This fixed stop limits a robot's shoulder at both ends of its swing. Angles run from the rearward horizontal over the top, about the shoulder axis: a moving pin with a 28 mm tyre, centred at a radius of 99 mm, stands at 33° and 143° at the ends of normal travel, and should touch 0.5° to 2° later. The flat seat has 12 mm dowels at 68° and 108° and M8 threads at 81° and 95°, all at a radius of 100; a reducer fills the space inside a radius of 82.5, and the swinging arm passes 17 mm above the seat. Each end bears 12.6 kN repeatedly, and must once absorb 430 J with the force kept under 40 kN, after which the piece is replaced. The yearly need is 1,000.

One arc can serve both ends. The tyre's radius takes asin(14 / 99) = 8.1°, so flat ends at 42° and 134° are met about 0.9° past normal travel. The arc runs from radius 84 to 112, which clears the reducer by 1.5 mm and brings the middle of the ends within 1 mm of the tyre's.

A solid end would pass the overrun straight into the casting. Each end therefore has a 17 mm eye with 5.5 mm of wall on three sides, which crushes. Taken as a free ring it collapses at 2 × 355 × 5.5² × 15 / 22.5 = 14 kN, above the daily load, but its surface starts to yield at π / 6 of that, 7.5 kN, which is below it. The solid arc behind stiffens the eye; whether it keeps its shape under 12.6 kN, time after time, needs a test. Closing by about 14 mm at some 30 kN absorbs the 430 J; that estimate needs a test.

S355 is tough enough to fold without cracking. It is laser-cut at 15 mm, which leaves 2 mm under the arm, so the M8 heads are sunk flush. The dowel holes are reamed, because the dowels take the blow and the screws only hold the piece down.

CAD program (build123d, mm):

```python
"""J2 stop block. Each end has an eye, with the same wall on three sides."""

import math
from build123d import *

CLEAR = {3: 3.4, 4: 4.5, 5: 5.5, 6: 6.6, 8: 9, 10: 11, 16: 18}
SINK = {3: 6, 4: 8, 5: 10, 6: 11, 8: 14, 10: 18, 16: 26}
DRILL_POINT = 140


def polar(r, angle, centre=(0, 0)):
    return centre[0] + r * math.cos(math.radians(angle)), centre[1] + r * math.sin(math.radians(angle))


J2_STOP_RADII = (84, 112)
J2_STOP_SPAN = (42, 134)
J2_STOP_T = 15
J2_STOP_EYE = 17
J2_STOP_BOLTS, J2_STOP_DOWELS = ([polar(100, sum(J2_STOP_SPAN) / 2 + s * a) for s in (-1, 1)] for a in (7, 20))
STOP_DOWEL = (12, 30, 16)


def spot(side, level, u=0, v=0):
    """The point (u, v) of the plane at that level: (y, z) across X, (x, z) across Y, (x, y) across Z."""
    return Vector({"X": (level, u, v), "Y": (u, level, v), "Z": (u, v, level)}[side[-1]])


def sign(side):
    return -1 if side[0] == "-" else 1


def tangents(circles):
    """For each circle, the angle of the outward normal where the outline arrives and where it leaves."""
    leave = [math.atan2(b[1] - a[1], b[0] - a[0]) - math.acos((a[2] - b[2]) / math.dist(a[:2], b[:2])) for a, b in zip(circles, circles[1:] + circles[:1])]
    return [(a, a + (b - a) % math.tau if c[2] > 0 else a - (a - b) % math.tau) for c, a, b in zip(circles, leave[-1:] + leave[:-1], leave)]


def outline(circles, side="+Z", level=0):
    arcs = [[spot(side, level, u + r * math.cos(t), v + r * math.sin(t)) for t in (a, (a + b) / 2, b)] for (u, v, r), (a, b) in zip(circles, tangents(circles))]
    return Wire([e for arc, after in zip(arcs, arcs[1:] + arcs[:1]) for e in (Edge.make_three_point_arc(*arc), Edge.make_line(arc[2], after[0]))])


def turned(profile, side="+Z", centre=(0, 0)):
    """A solid of revolution about an axis along that side; profile: (radius, level)."""
    face = Face(Wire.make_polygon([spot(side, level, centre[0] + r, centre[1]) for r, level in profile]))
    return Solid.revolve(face, 360, Axis(spot(side, 0, *centre), spot(side, 1)))


FEATURES = []


def cut(tools, **feature):
    FEATURES.append(feature)
    add(tools, mode=Mode.SUBTRACT)


def point(d, angle=DRILL_POINT):
    return d / 2 / math.tan(math.radians(angle / 2))


def drill(side, top, bottom, d, points, flat=False, ream=False, angle=DRILL_POINT, name="holes"):
    """Full diameter from top to bottom."""
    tip = bottom - sign(side) * (0 if flat else point(d, angle))
    cut([turned([(0, tip), (d / 2, bottom), (d / 2, top), (0, top)], side, p) for p in points], kind="drill", side=side, top=top, bottom=bottom, d=d, points=points, flat=flat, ream=ream, name=name)


def counterbore(side, top, seat, bottom, m, points, name="screw holes"):
    drill(side, top, seat, SINK[m], points, flat=True, name="counterbores for " + name)
    drill(side, seat, bottom, CLEAR[m], points, name=name)


def flat_face(circles, holes=(), windows=()):
    """A blank in the XY plane; holes: (diameter, points)."""
    rounds = [Wire.make_circle(d / 2, Plane((*p, 0))) for d, points in holes for p in points]
    return Face(circles if isinstance(circles, Wire) else outline(circles), rounds + [w if isinstance(w, Wire) else outline(w) for w in windows])


def sector(r0, r1, span):
    a, b = span
    inner, outer = ([(*polar(r, t), 0) for t in (a, (a + b) / 2, b)] for r in (r0, r1))
    face = Face(Wire([Edge.make_three_point_arc(*outer), Edge.make_line(outer[2], inner[2]), Edge.make_three_point_arc(*inner[::-1]), Edge.make_line(inner[0], outer[0])]))
    return face.fillet_2d(3, face.vertices()).outer_wire()


inner, outer = J2_STOP_RADII
middle = (inner + outer) / 2
back = math.degrees(math.asin((outer - inner) / 2 / middle))
eyes = [polar(middle, J2_STOP_SPAN[0] + back), polar(middle, J2_STOP_SPAN[1] - back)]
with BuildPart() as stop:
    extrude(flat_face(sector(inner, outer, J2_STOP_SPAN), [(J2_STOP_EYE, eyes)]), J2_STOP_T, dir=(0, 0, 1))
    counterbore("+Z", J2_STOP_T, J2_STOP_T - 8.5, -1, 8, J2_STOP_BOLTS)
    drill("+Z", J2_STOP_T, -1.5, STOP_DOWEL[0], J2_STOP_DOWELS, ream=True, name="dowel holes")

result = stop.part
```
